Three identical small motors move and steer an indoor blimp. Design the propeller they share; 30 are needed a year.

- It gives 0.12 N at about 9,400 rpm for no more than 1.0 mN·m, and works astern as well as ahead, since reverse thrust is the only brake.
- The motor's peak torque is 1.1 mN·m.
- The shaft is plain, 1.0 mm in diameter, and stands 10 mm out of the motor's face. The motor's mount reaches 1.5 mm past that face.
- Ahead of the mount, nothing stands within 60 mm of the shaft axis.
- Students replace it by hand, without tools or glue.
- It meets fingers and floors now and then.

The motor gives 1.0 mN·m at 9,400 rpm, which is only 1 W, and thrust for little power asks for a large, slow propeller. I take 80 mm diameter and 50 mm pitch, with two blades. They have a flat, symmetrical section, so they work alike in both directions. The chord is 12 mm at its widest, and the thickness falls from 2.6 mm at the root to 1 mm at the tip. PA12 printed in powder suits the twisted shape, and it bends before it breaks.

The hub is 5 mm across and 6 long. Its printed pilot hole is drilled in a jig to 0.95 mm, 0.05 mm tight on the shaft. The motor end is opened to 2 mm with a conical lead-in, which guides the shaft and leaves 3 mm of grip. If the nylon relaxes to 10 MPa, friction of 0.2 still holds 10 × 9.4 × 0.2 = 19 N, or 9 mN·m. That is eight times the motor's peak, and a hand can still pull it off. Gripping over the full 6 mm would double the pull.

The part in build123d (millimetres):

```python
"""Propeller. Two right-handed blades of flat section, which pull as well astern as ahead: 0.12 N for 0.9 mN m at 9,400 rpm.
The origin is the middle of the hub, 7 mm ahead of the motor's face, and +z points away from the motor."""

import math
from build123d import *

PROP_D = 80
PROP_PITCH = 50
HUB_D = 5
HUB_LENGTH = 6
PROP_BORE, PROP_GRIP, PROP_RELIEF = 0.95, 3.5, 2
PROP_PILOT = PROP_BORE - 0.01
BLADE_ROWS = [(1.5, 4.6, 2.6), (8, 7, 2), (16, 11, 1.4), (24, 12, 1.1), (32, 10.5, 1), (37, 7.5, 1), (PROP_D / 2, 3, 1)]  # radius, chord, thickness
BLADE_ROOT_ANGLE = 60

with BuildPart() as blade:
    for radius, chord, thickness in BLADE_ROWS:
        with BuildSketch(Plane.YZ.offset(radius)):
            SlotOverall(chord, thickness, rotation=min(math.degrees(math.atan(PROP_PITCH / (2 * math.pi * radius))), BLADE_ROOT_ANGLE))
    loft()
with BuildPart() as propeller:
    Cylinder(HUB_D / 2, HUB_LENGTH)
    chamfer(propeller.edges().filter_by(GeomType.CIRCLE), 0.4)
    with PolarLocations(0, 2):
        add(blade.part)
    with Locations(Plane.YX.offset(HUB_LENGTH / 2).location):
        Hole(PROP_RELIEF / 2, HUB_LENGTH - PROP_GRIP)
    with Locations(Plane.YX.offset(PROP_GRIP - HUB_LENGTH / 2).location):
        CounterSinkHole(PROP_PILOT / 2, PROP_RELIEF / 2, counter_sink_angle=90)

result = propeller.part
```
